- Front half of a drone's camera ball; seals and holds two windows.
- Datum: ball centre on the pitch axis; x left, z up, distances forward.
- Carrier: flat, 12.5 behind centre, M2 screws from behind at (x, z) = (0, 25) and (±14, -21).
- Lenses, 14 mm wide: daylight at z 9.5, ending 26 forward; thermal at z -19, ending 20 forward.
- Windows, 1 mm thick: glass 22.4 x 19.4, germanium 18.4 round.
- Brass balance slug, 10 x 14 mm, at (-14.5, 17), its front end 23 forward.
- Yoke: ears at x ±29.8, the right one with a 0.3 mm cover on its inside; elsewhere 38 mm radius is free. The ball pitches 150 degrees.
- On the axis, a 33 mm motor housing enters from the left, and an 8 mm idler pin with the harness from the right. The pin's bearing, 13.6 mm wide, sits inside and ends at x -26.8.
- A rear shell closes the ball at the centre plane.
- 3 W of heat inside, sun, showers. 300 a year.

Window seats, posts and a thin curved skin in one piece suit resin printing at 300 a year. A heat-resistant grade copes with sun and the 3 W inside.

The shell is half of a 75 mm ball, which turns inside the 38 mm radius. Its sides are flat at x ±29, 0.8 mm from the ears and 0.5 mm from the right ear's cover. The skin is 1.8 mm, and the window face 2.4 mm.

The face is flat, 29.5 mm forward, with a 1.4 mm recess for the glass. Below it a chin leans back by 19 degrees. The thermal window sits deeper, close to its shorter lens, and the chin cuts the tunnel ahead of it to about 3 mm at mid-height, so less of the view is lost. At its lowest edge the germanium stands 0.3 mm proud of the chin, open to knocks: before the part is made, the seat must go from 22.5 to 22 mm forward, which sinks the edge and still leaves 0.5 mm to the lens.

Three 6 mm posts reach back to the carrier, with bores for bonded M2 inserts. A blind pocket holds the balance slug. A 2 mm lip enters the rear shell between x ±23, to centre it and cover the seam at top and bottom. Beyond that, and in the flat sides, the seam is a plain butt with nothing behind it, where showers can seep in: a thin bead of neutral-cure silicone must go on these faces as the ball is closed, wiped flush so that it clears the ears.

CAD program (build123d, mm):

```python
"""Ball front."""

import functools
from build123d import *

M2_INSERT = 3
INSERT_LENGTH = 4
GLUE_GAP = 0.05
JOINT_D = 33
JOINT_L = 15.8
BEARING_FLANGE_D = 13.6
BALL_D, BALL_SIDE, BALL_WALL, BALL_FACE, BALL_CHIN_Z, BALL_CHIN_ANGLE, FACE_WALL, FACE_BLEND = 75, 29, 1.8, 29.5, -10, 19, 2.4, 4
DAY_Z, DAY_RECESS, DAY_OPENING, THERMAL_Z, THERMAL_D, THERMAL_SEAT = 9.5, (23, 20), (17, 15), -19, 19, 22.5
WEIGHT_D, WEIGHT_L, WEIGHT_AT, WEIGHT_FLOOR = 10, 14, (-14.5, 17), 23  # balances the ball about the pitch axis; trimmed by its length
CARRIER_Y = 12.5
SHELL_SCREWS = [(0, 25), (14, -21), (-14, -21)]
SHELL_POST_D = 6
LOW = (Align.CENTER, Align.CENTER, Align.MIN)
HIGH = (Align.CENTER, Align.CENTER, Align.MAX)
FRONT = Plane((0, 0, 0), (1, 0, 0), (0, -1, 0))  # x across, y up, looking out of the nose


@functools.cache
def ball(wall=0.0, face_wall=0.0):
    """The ball with its flat sides, face and chin, less a wall."""
    chin = Plane((0, -BALL_FACE, BALL_CHIN_Z), (1, 0, 0), Vector(0, 1, 0).rotate(Axis.X, BALL_CHIN_ANGLE))
    with BuildPart() as solid:
        Sphere(BALL_D / 2 - wall, rotation=(0, 90, 0))
        Box(2 * (BALL_SIDE - wall), 2 * BALL_D, 2 * BALL_D, mode=Mode.INTERSECT)
        split(bisect_by=Plane((0, face_wall - BALL_FACE, 0), z_dir=(0, 1, 0)))
        split(bisect_by=chin.offset(face_wall))
        if not wall:  # the face blends into the sphere
            fillet([edge for edge in solid.edges().filter_by(GeomType.CIRCLE) if edge.bounding_box().max.Y < -BALL_FACE / 2 and edge.bounding_box().size.X > 1], FACE_BLEND)
    return solid.part


def shell_openings():
    with BuildPart() as openings:
        with Locations(Plane.YZ):
            Cylinder(JOINT_D / 2 + 0.2, BALL_D, align=LOW)  # pitch housing
            Cylinder(BEARING_FLANGE_D / 2 + 1, BALL_D, align=HIGH)  # idler pin and harness
    return openings.part


weight = FRONT.location * Pos(*WEIGHT_AT, WEIGHT_FLOOR)
with BuildPart() as shell:
    add(ball())
    add(ball(BALL_WALL, FACE_WALL), mode=Mode.SUBTRACT)
    split(bisect_by=FRONT)
    with BuildPart() as bosses:
        with BuildSketch(FRONT.offset(-CARRIER_Y)):
            with Locations(*SHELL_SCREWS):
                Circle(SHELL_POST_D / 2)
        extrude(amount=BALL_D)
        with Locations(FRONT.offset(THERMAL_SEAT - 1.5).shift_origin((0, 1.5 - THERMAL_SEAT, THERMAL_Z))):
            Cylinder(THERMAL_D / 2 + 1.5, JOINT_L, align=LOW)
        with Locations(weight):
            Cylinder(WEIGHT_D / 2 + 1, 2 * WEIGHT_L)
        add(ball(0.5, 0.5), mode=Mode.INTERSECT)
    with Locations(weight):
        Cylinder(WEIGHT_D / 2 + GLUE_GAP, WEIGHT_L, align=HIGH, mode=Mode.SUBTRACT)
    with BuildPart():  # lip that enters the rear shell
        add(ball(BALL_WALL + 0.15))
        Box(BALL_D, 2, BALL_D, align=(Align.CENTER, Align.MIN, Align.CENTER), mode=Mode.INTERSECT)
        with BuildPart():
            add(ball(1))
            Box(BALL_D, 2, BALL_D, align=(Align.CENTER, Align.MAX, Align.CENTER), mode=Mode.INTERSECT)
        add(ball(BALL_WALL + 1.1), mode=Mode.SUBTRACT)
        Box(2 * (BALL_SIDE - 6), BALL_D, BALL_D, mode=Mode.INTERSECT)
    with BuildSketch(FRONT.offset(BALL_FACE)):
        with Locations((0, DAY_Z)):
            RectangleRounded(*DAY_RECESS, 5.5)
    extrude(amount=-1.4, mode=Mode.SUBTRACT)
    with BuildSketch(FRONT.offset(BALL_FACE)):
        with Locations((0, DAY_Z)):
            RectangleRounded(*DAY_OPENING, 4)
    extrude(amount=-2 * FACE_WALL, mode=Mode.SUBTRACT)
    with Locations(FRONT.offset(THERMAL_SEAT)):
        with Locations((0, THERMAL_Z)):
            Cylinder(THERMAL_D / 2, JOINT_L, align=LOW, mode=Mode.SUBTRACT)
            Cylinder(THERMAL_D / 2 - 2, 6, mode=Mode.SUBTRACT)
    with Locations(FRONT.offset(-CARRIER_Y)):
        with Locations(*SHELL_SCREWS):
            Cylinder(M2_INSERT / 2 + GLUE_GAP, INSERT_LENGTH + 2, align=LOW, mode=Mode.SUBTRACT)
    add(shell_openings(), mode=Mode.SUBTRACT)

result = shell.part
```
